Design the visible rear half of a round robot vacuum's side wall. Sizes in mm from the robot's centre on the floor; rear is +y.
- Continues the bumper's outside: radius 172.5 at the foot, 172 at z 71, then rounded in to radius 164.3 at z 80. The bumper ends at y 9 and needs room to move back 4.
- Chassis: floor of radius 168.8 from z 22 to 25; walls of that radius above it, but none within 45° of straight behind. Three thread-forming screws of 2.9 from below, at radius 157, straight behind and 53° to either side of that.
- Bottom cover: radius 164.5. Deck: radius 164.1 at z 78, dropped in afterwards.
- Exhaust air leaves 32° to the right of straight behind, through a duct mouth 58 wide from z 28 to 64; a speaker sits 32° to the left at z 50.
- Two charging strips, 4 wide, lie on the outside, their 0.5 thick legs passing inward at x ±41, z 39 and 67.
- The robot, 3.8 kg, may back into furniture at 0.3 m/s.
- 500,000 a year, with few mould slides.

The cover is a half ring, injection moulded in ABS with a 2.5 mm wall. It starts at y 15 on the outside, which leaves 6 mm to the bumper's end and 2 mm once the bumper is pushed in. Its ends are cut toward the robot's centre, so at the rim's inner edge it starts at y 14.3, and about 5 mm and 1 mm are left.

The mould opens straight to the rear. All vent holes and the four slots for the charging strips run in that direction, so none needs a slide. The slots are 4.2 mm high, because the strips are 4 mm wide and their legs may jam in slots of just that height. Each field has 115 staggered holes of 2 mm, 361 mm² in all. The field on the left is the same and serves the speaker. Both have their middle at z 48. On the right, 104 holes, or 327 mm², then face the duct's mouth, and 11 lie beside it. With the fields 5 mm higher, 21 holes would lie above the mouth and 9 beside it, and only 85, or 267 mm², would face it.

A lip at the foot turns in to radius 165.2, 0.7 mm short of the bottom cover. Three tabs, 10 mm wide, reach under the chassis floor for the screws; only their holes need a slide. The middle tab is 2.1 mm thick, and its top starts at z 21.8. The two side tabs are longer, and their draft lifts their tops by 0.3 mm at the edge of the chassis floor; from z 21.8 they would rise 0.1 mm into it. So they start at z 21.6 and stay 0.1 mm below it. Their undersides are level with the middle tab's, to keep the screw heads clear of the bottom cover, which makes them 1.9 mm thick.

A knock in reverse carries ½ × 3.8 × 0.3² = 0.17 J. Between the tabs, the wall gives by 1.2 mm before the chassis floor backs up its foot; at a tab, and so straight behind, the screw stops the foot after 0.2 mm, its play in the hole. Straight behind, nothing supports it between that floor and the deck, so that knock is to be tested.

CAD program (CadQuery, mm):

```python
"""Rear cover."""

import math
import cadquery as cq

WALL = 3
SKIN = 2.5
DEEP = 0.6
CLEAR = 3.3
SIDES = (1, -1)  # left, right
RADIUS = 172.5
SKIRT_Z, RIM_Z, RIM_R = 19, 80, 164.3  # lower edge, top and inner edge of bumper and rear cover
GAP_Y = (9, 15)  # the bumper ends, the rear cover begins
VENT_ANGLE, VENT_Z, VENT_D, VENT_PITCH, VENT_ROWS, VENT_COLUMNS = 32, 48, 2, (5.2, 2.9), 11, 11
CONTACT_Z = (39, 67)
CONTACT_HALF = 41
CONTACT_W = 4
FLOOR_Z = 22
FLOOR_TOP = FLOOR_Z + WALL
REAR_SCREW_R, REAR_ANGLES = 157, (127, 180, -127)
TAB_T = (1.9, 2.1, 1.9)  # the side tabs are longer, and their draft lifts their tops more


def sin(degrees):
    return math.sin(math.radians(degrees))


def cos(degrees):
    return math.cos(math.radians(degrees))


def on_rim(r, degrees):
    """A place at r from the centre, so many degrees from straight ahead toward the left."""
    return r * sin(degrees), -r * cos(degrees)


REAR_SCREWS = [on_rim(REAR_SCREW_R, a) for a in REAR_ANGLES]


def vent_holes():
    """Two fields of staggered holes, as (x, z)."""
    along, up = VENT_PITCH
    middle, reach = RADIUS * sin(VENT_ANGLE), along * VENT_COLUMNS / 2
    grid = [((c + r % 2 / 2) * along, r * up) for r in range(-(VENT_ROWS // 2), VENT_ROWS // 2 + 1) for c in range(-VENT_COLUMNS, VENT_COLUMNS)]
    return [(s * (middle + u), VENT_Z + v) for u, v in grid if (u / reach) ** 4 + (v / (up * VENT_ROWS / 2 + 1)) ** 4 < 1 for s in SIDES]


start = math.degrees(math.asin(GAP_Y[1] / RADIUS))
cover = (
    cq.Workplane("XZ")
    .moveTo(RADIUS, SKIRT_Z + 0.7)
    .lineTo(RADIUS - 0.5, 71)
    .threePointArc((170.6, 76.6), (166.5, RIM_Z - 0.2))
    .lineTo(RIM_R, RIM_Z + 0.1)
    .lineTo(RIM_R, 78.2)
    .lineTo(166.3, 77.8)
    .threePointArc((171.1 - SKIN, 74.8), (RADIUS - 0.5 - SKIN, 70))
    .lineTo(RADIUS - SKIN, FLOOR_Z - 0.2)
    .lineTo(165.2, FLOOR_Z - 0.8)
    .lineTo(165.2, SKIRT_Z)
    .lineTo(168, SKIRT_Z)
    .close()
    .revolve(180 - 2 * start, (0, 0, 0), (0, 1, 0))
    .rotate((0, 0, 0), (0, 0, 1), start)
)

# tabs under the chassis
inside = cq.Workplane("XY", origin=(0, 0, SKIRT_Z)).circle(RADIUS - 1.5).extrude(FLOOR_TOP - SKIRT_Z)
for (x, y), t in zip(REAR_SCREWS, TAB_T):
    length = RADIUS - y + 5
    grow = 2 * length * math.tan(math.radians(DEEP))  # the tabs are thickest at the wall
    tab = (
        cq.Workplane("XZ", origin=(x, RADIUS, FLOOR_Z - 2.3 + t / 2))
        .rect(10 + grow, t + grow)
        .extrude(length, taper=DEEP)
    )
    cover = cover.union(tab.intersect(inside))

screw_holes = (
    cq.Workplane("XY", origin=(0, 0, SKIRT_Z))
    .pushPoints(REAR_SCREWS)
    .circle(CLEAR / 2)
    .extrude(FLOOR_TOP - SKIRT_Z)
)
vents = (
    cq.Workplane("XZ", origin=(0, 110, 0))
    .pushPoints(vent_holes())
    .circle(VENT_D / 2)
    .extrude(110 - RADIUS)
)
# slots for the charging strips' legs
slots = (
    cq.Workplane("XZ", origin=(0, 160, 0))
    .pushPoints([(s * (CONTACT_HALF - 0.5), z) for s in SIDES for z in CONTACT_Z])
    .rect(1, CONTACT_W + 0.2)
    .extrude(160 - RADIUS)
)

result = cover.cut(screw_holes).cut(vents).cut(slots)
```
